Three gears in a toy's clockwork motor turn on fixed pins like this one.

Requirements:
- The motor has two 0.46 mm steel plates, inner faces 12.6 mm apart. The pin is fixed for good in plate A, which has a 1.65 mm hole. Plate B has a 1.55 mm hole.
- Plate B is put on last and has to drop over several such pins at once.
- Gear: plastic, bore 1.6 mm, hub 4.2 mm long. It runs next to plate B and needs about 0.3 mm of end play in all.
- Highest tooth load: 11.4 N sideways, centred 3 mm from plate B's inner face.
- Speed up to about 600 rpm, lightly oiled.
- Quantity: 90,000 a year.

The pin is a headed piece of C10C, oiled rather than plated, because the gear runs on it.

Its journal is 1.5 mm, for 0.1 mm play in the gear. A 2.4 mm body fills the rest of the way to plate A. Its shoulder lies 4.5 mm from plate B, which gives the 4.2 mm hub its 0.3 mm of end play. The 1.6 mm tenon is riveted over plate A.

The far end has to be held too. Fixed in plate A alone, the tenon would carry 11.4 N × 9.6 mm / 0.40 mm³ = 270 MPa, close to yield, and the gear would lean out of mesh. Carried through plate B, the journal sees 11.4 N × 3 × 9.6 / 12.6 = 26 N mm on 0.33 mm³, or 79 MPa. So it runs right through the 1.55 mm hole at full diameter and ends in a 1 mm long point with a 0.5 mm tip, which finds the hole when the plate is lowered over all the pins.

The model, in FreeCAD:

```python
"""Gear stud. Its axis is z, with z = 0 midway between the plates: plate B's inner face is at z = -6.3, plate A's at 6.3."""

import FreeCAD as App
import Part
from FreeCAD import Vector

FRAME_X = 6.3
FRAME_T = 0.46
PILLAR_D = 2.4
TENON_D = 1.6
HEAD_FLARE, HEAD_H = 0.7, 0.35  # how far a riveted end spreads, and its height
HEAD_R = 0.2  # the rounding of a riveted end's rim
END_PLAY = 0.15
JOURNAL_D, POINT_X, POINT_L, POINT_D = 1.5, -8.1, 1, 0.5  # the gears turn on fixed studs, whose points find plate B's holes
MAIN_X = -4.4
MAIN_W = 2.3
MAIN_BACK_X = MAIN_X + MAIN_W
GEAR_END_X = MAIN_BACK_X + END_PLAY
GEAR_STUD_X = GEAR_END_X + END_PLAY


def outline(corners):
    """The face inside an outline of lines, in the XZ plane."""
    points = [Vector(x, 0, z) for x, z in corners]
    return Part.Face(Part.makePolygon(points + [points[0]]))


def rivet_end(diameter, z, way, riveted):
    """The corners of a tail from z outward: upset to a head, or straight with the same metal."""
    r, head = diameter / 2, (diameter + HEAD_FLARE) / 2
    if riveted:
        return [(r, z), (head, z), (head, z + way * HEAD_H), (0, z + way * HEAD_H)]
    end = z + way * HEAD_H * (head / r) ** 2
    return [(r, end - way * 0.2), (r - 0.2, end), (0, end)]


def point(diameter, z):
    """The corners of a pointed end at z, from the axis."""
    return [(0, z), ((diameter - JOURNAL_D + POINT_D) / 2, z), (diameter / 2, z + POINT_L)]


def fixed_stud_profile(shoulder, seat, riveted):
    """A point, a journal up to the shoulder, a body that stands on the seat, and a tenon that is riveted over plate A."""
    body = [(JOURNAL_D / 2, shoulder), (PILLAR_D / 2, shoulder), (PILLAR_D / 2, seat), (TENON_D / 2, seat)]
    return point(JOURNAL_D, POINT_X) + body + rivet_end(TENON_D, FRAME_X + FRAME_T, 1, riveted)


def gear_stud_profile(riveted=True):
    return fixed_stud_profile(GEAR_STUD_X, FRAME_X, riveted)


riveted = True
profile = gear_stud_profile(riveted)

piece = outline(profile).revolve(Vector(0, 0, 0), Vector(0, 0, 1), 360)
if riveted:
    top = FRAME_X + FRAME_T + HEAD_H
    rim = [e for e in piece.Edges if isinstance(e.Curve, Part.Circle) and abs(e.Curve.Center.z - top) < 1e-4]
    piece = piece.makeFillet(HEAD_R, rim)

result = piece
Part.show(result)
```
